Rear shell of a child's remote control, green, 100,000 a year. Datum: middle of the seam with the front shell; x along, y up, z toward the thumbs.

- Front shell: 85 x 41 mm, corner radius 4.5 mm. Inside its rim is a recess 1.2 mm deep, starting 0.95 mm in from the edge. Its inner face is at z 4.6. Its wall is 2 mm thick, but only 1.5 mm below the cells, from x -12.9 to 12.9, to leave their bay room.
- Its four screw bosses, 4.8 mm across, end at z -0.6, at x ±35, y ±13. They take 2.2 mm tapping screws, 6.5 mm long, from behind.
- Circuit board: rear face at z -0.6, x ±39.5, y -4 to 17.5, with 5 mm holes for the front's two upper bosses, pressed from the front by thumbs at x ±26 and in the middle.
- Power: three LR44 cells (11.6 x 5.4 mm) in a row along x, with a spring contact in 2.8 mm at each end. Contact plates are 9.5 mm wide.
- The cells' door is 1.5 mm thick, hooks in at one end, and has a captive M2 screw, 6 mm long with a 4 x 0.5 mm retaining washer inside the door, for a 3 x 4 mm brass insert.

Go no deeper than z -12. It will be dropped.

A tough coloured shell at this volume is moulded ABS. The sides are 2 mm thick and the floor 1.5 mm, at z -10.5, with 1.5 degrees of draft and a 2.2 mm round along the outer edge for the hand. Beside the cells' door, the wall round its recess comes close to this round. It starts at z -9.8, just inside the round, because from z -10 it would break through as a sharp ridge, 0.17 mm proud.

A lip 0.95 mm thick and 1.1 mm high enters the front's recess with 0.1 mm of play, and keeps the seam in line.

The cells stand on edge below the board, centred at y -11.5, because their 11.6 mm needs the handset's full depth. The bay's roof rises to z 4.2, just under the front's face. Slots at both ends grip the contacts' edges. The door lies flush in a recess, and the insert sits in a thick post at x 15.3. Its hole is 2.7 mm wide along the insert, so that the brass, pressed in hot, bites 0.15 mm deep all round. In a hole as wide as the insert, the brass would have nothing to bite in, and the screw could pull it out and free the button cells to a child.

Four towers meet the front's bosses. Deep wells in them bring the screw heads to 1.5 mm below the joint, so short screws reach. Three slim posts stand behind the board, at the rockers and in the middle, so that a hard press doesn't bend it.

CAD program (build123d, mm):

```python
"""Handset back."""

import math
from build123d import *

ADD, CUT = Mode.ADD, Mode.SUBTRACT
SIDES = (1, -1)  # right, left, as seen from the thumbs' side
WALL = 1.5
THIN = 1.2  # inner walls and ribs
DRAFT = 0.6
CORNER = WALL / 2
CLEAR_D = 2.4
WELL_D = 4.7
TOWER_D = 7.2
SEAT = 1.5
AA_X = 7.3
LR44_L = 5.4
TAG_W = 3.3
TAG_PLAY = 0.03
CONTACT_ROOM = 2.8
CELL_STOP, PLUS_STOP = 2.2, 3.4  # from a contact's back to the ribs that stop a cell; the second is only for bays with two rows, unlike this one
PLUS_RIB_X, PLUS_RIB_W = 4.9, 0.8  # also only for two rows
LR44_BAY = dict(half=6.1, length=3 * LR44_L + 2 * CONTACT_ROOM, high=12, wall=THIN, plate=(9.5, 9), ledge=11.6, cells=(0,))
DOOR_LAP, DOOR_HEEL, DOOR_EAR, DOOR_TAB = 0.7, 2, 4.4, 6
DOOR_SCREW_L = 6
INSERT_D = 3
INSERT_BORE = 2.7  # the insert is pressed in hot, and its knurl bites in the plastic
INSERT_L = 4
RETAINER_D = 4
RETAINER_T = 0.5
BOARD_T = 1
HANDSET_W = 85
HANDSET_H = 41
HANDSET_R = 4.5
REAR_Z = -10.5
HANDSET_WALL, LAP, LAP_H = 2, 0.95, 1.1
PAD_Z = 0.4
HANDSET_SCREWS = [(s * 35, y) for y in (13, -13) for s in SIDES]
LR44_Y = -11.5


def posts(places, d, z0, z1, mode=ADD, draft=DRAFT, on=Plane.XY):
    """Round bosses or cored holes, d across at z0, that narrow toward z1."""
    for x, y in places:
        plane = Plane(on.from_local_coords((x, y, z0)), on.x_dir, on.z_dir * (z1 - z0))
        high, lean = abs(z1 - z0), math.tan(math.radians(draft))
        add(Solid.make_cone(d / 2, d / 2 - high * lean, high, plane) if draft else Solid.make_cylinder(d / 2, high, plane), mode=mode)


def holes(places, d, z0, z1, on=Plane.XY):
    posts(places, d, z0, z1, CUT, 0, on)


def block(xs, ys, z0, z1, mode=ADD, draft=DRAFT, r=0, on=Plane.XY):
    """A rib, pad or pocket that has its full size at z0 and narrows toward z1; r rounds its corners."""
    with BuildSketch(on.offset(z0)) as plan:
        with Locations((sum(xs) / 2, sum(ys) / 2)):
            size = abs(xs[1] - xs[0]), abs(ys[1] - ys[0])
            RectangleRounded(*size, r) if r else Rectangle(*size)
    extrude(plan.sketch, amount=z1 - z0, taper=draft, mode=mode)


def about(middle, size):
    return middle - size / 2, middle + size / 2


def level(candidates, at, axis=Axis.Z):
    """The edges that lie level at this place along the axis."""
    return candidates.filter_by(lambda edge: all(abs((edge @ t).dot(axis.direction) - at) < 0.01 for t in (0, 0.3, 1)))


def screw_wells(places, outside, joint, clear=CLEAR_D):
    """Wells in which screws go in from the outside face, and bear just under the joint."""
    way = math.copysign(1, joint - outside)
    posts(places, WELL_D, joint - way * SEAT, outside - way, CUT, -DRAFT)
    holes(places, clear, joint - way * 2 * SEAT, joint + way * 0.01)


def side_view(points, xs, mode=ADD):
    """Extrudes an outline (y, z) from one x to the other."""
    with BuildSketch(Plane.YZ.offset(xs[0])) as outline:
        with BuildLine():
            Polyline(*points, close=True)
        make_face()
    extrude(outline.sketch, xs[1] - xs[0], dir=(1, 0, 0), mode=mode)


def door_plan(bay, more):
    """The door's outline with its ear, so much larger."""
    with BuildSketch() as plan:
        with Locations((0, DOOR_HEEL / 2)):
            RectangleRounded(2 * (bay["half"] + DOOR_LAP + more), bay["length"] + DOOR_HEEL + 2 * (DOOR_LAP + more), 1 + more)
        with Locations(door_screw(bay)):
            Circle(3.2 + more)
            Rectangle(6.4 + 2 * more, DOOR_EAR, align=(Align.CENTER, Align.MIN))
    return plan.sketch


def door_screw(bay):
    return 0, -bay["length"] / 2 - DOOR_EAR


def tag_places(bay):
    """Where the contacts' tags stand. The bay is drawn about the middle of its opening, with its cells along Y and z from the outside face.
    Its one row has a tag at each end; two rows would have both at the -Y end."""
    end = bay["length"] / 2
    return [(x, -end) for x in bay["cells"]] if len(bay["cells"]) > 1 else [(0, -end), (0, end)]


def bay_walls(bay):
    wall = bay["wall"]
    with BuildPart(mode=Mode.PRIVATE) as walls:
        extrude(door_plan(bay, 0.15 + wall).moved(Pos(0, 0, 0.7)), WALL + wall - 0.7)  # starts just inside the shell's outer round
        block(about(0, 2 * (bay["half"] + wall)), about(0, bay["length"] + 2 * wall + 0.4), 0.5, WALL + bay["high"] + wall)
        fillet(level(edges(), WALL + bay["high"] + wall).filter_by(Axis.Y), wall / 2 + wall)
        posts([door_screw(bay)], 2 * INSERT_D + 0.8, WALL, DOOR_SCREW_L + 2.4)
    return walls.part


def bay_room(bay):
    end, roof, ledge, (plate, tall) = bay["length"] / 2, WALL + bay["high"], WALL + bay["ledge"], bay["plate"]
    rear = [(0, end, 2 * AA_X + plate)] if len(bay["cells"]) > 1 else []
    with BuildPart(mode=Mode.PRIVATE) as room:
        extrude(door_plan(bay, 0.15).moved(Pos(0, 0, -1)), WALL + 1)
        block(about(0, 2 * bay["half"]), about(0, 2 * (end - CELL_STOP)), WALL, roof)
        fillet(level(edges(), roof).filter_by(Axis.Y), bay["wall"] / 2)
        for side in SIDES if rear else ():  # ribs that only a bay with two rows has
            block(about(side * (AA_X + PLUS_RIB_X), PLUS_RIB_W), (side * (end - PLUS_STOP), side * end), WALL, roof, CUT, -DRAFT)
        for x, y, wide in [(x, y, plate) for x, y in tag_places(bay)] + rear:
            out, over = math.copysign(1, y), roof + bay["wall"] + 0.1
            block(about(x, wide + 0.3), (y + out * 0.2, y - out * 1.15), WALL, WALL + tall)  # the contact's edges bite in this slot
            block(about(x, wide - 2), (y - out * 0.5, y - out * 3), WALL, roof)
            way_out = [(-1.6, WALL + tall - 0.5), (TAG_PLAY, WALL + tall - 0.5), (TAG_PLAY, ledge - 0.5), (0.53, ledge), (2, ledge), (2, over), (-1.6, over)]
            side_view([(y + out * u, z) for u, z in way_out], about(x, TAG_W + 1))  # its tag passes the roof, and is bent down over the end wall
        for d, deep in ((RETAINER_D + 0.3, WALL + RETAINER_T), (INSERT_BORE, WALL + RETAINER_T + INSERT_L), (CLEAR_D, DOOR_SCREW_L + 1.2)):
            posts([door_screw(bay)], d, 0, deep, draft=0)
        block(about(0, DOOR_TAB + 0.6), (end - 0.2, end + DOOR_HEEL + 4), WALL, WALL + 2.3, draft=0)  # the door's tab hooks in here
    return room.part


HANDSET_BAY = Pos(0, LR44_Y, REAR_Z) * Rot(0, 0, 90)
PAD_RESTS = [(-26, 7.5), (0, 4), (26, 6)]


def handset_cup(depth, inside):
    way = math.copysign(1, depth)
    block(about(0, HANDSET_W), about(0, HANDSET_H), 0, depth, draft=1.5, r=HANDSET_R)
    fillet(faces().sort_by(Axis.Z)[-1 if way > 0 else 0].edges(), 2.2)
    block(about(0, HANDSET_W - 2 * HANDSET_WALL), about(0, HANDSET_H - 2 * HANDSET_WALL), 0, inside, CUT, draft=1.5, r=HANDSET_R - HANDSET_WALL)
    fillet(level(edges(), inside), CORNER)


floor = REAR_Z + WALL
with BuildPart() as back:
    handset_cup(REAR_Z, floor)
    with BuildSketch():  # lip
        for inset, mode in ((HANDSET_WALL - LAP, ADD), (HANDSET_WALL, CUT)):
            RectangleRounded(HANDSET_W - 2 * inset, HANDSET_H - 2 * inset, HANDSET_R - inset, mode=mode)
    extrude(amount=LAP_H)
    add(HANDSET_BAY * bay_walls(LR44_BAY))
    add(HANDSET_BAY * bay_room(LR44_BAY), mode=CUT)
    posts(HANDSET_SCREWS, TOWER_D - 0.4, PAD_Z - BOARD_T, floor, draft=-DRAFT)
    screw_wells(HANDSET_SCREWS, REAR_Z, PAD_Z - BOARD_T)
    posts(PAD_RESTS, 2.2, PAD_Z - BOARD_T, floor, draft=-DRAFT)

result = back.part
```
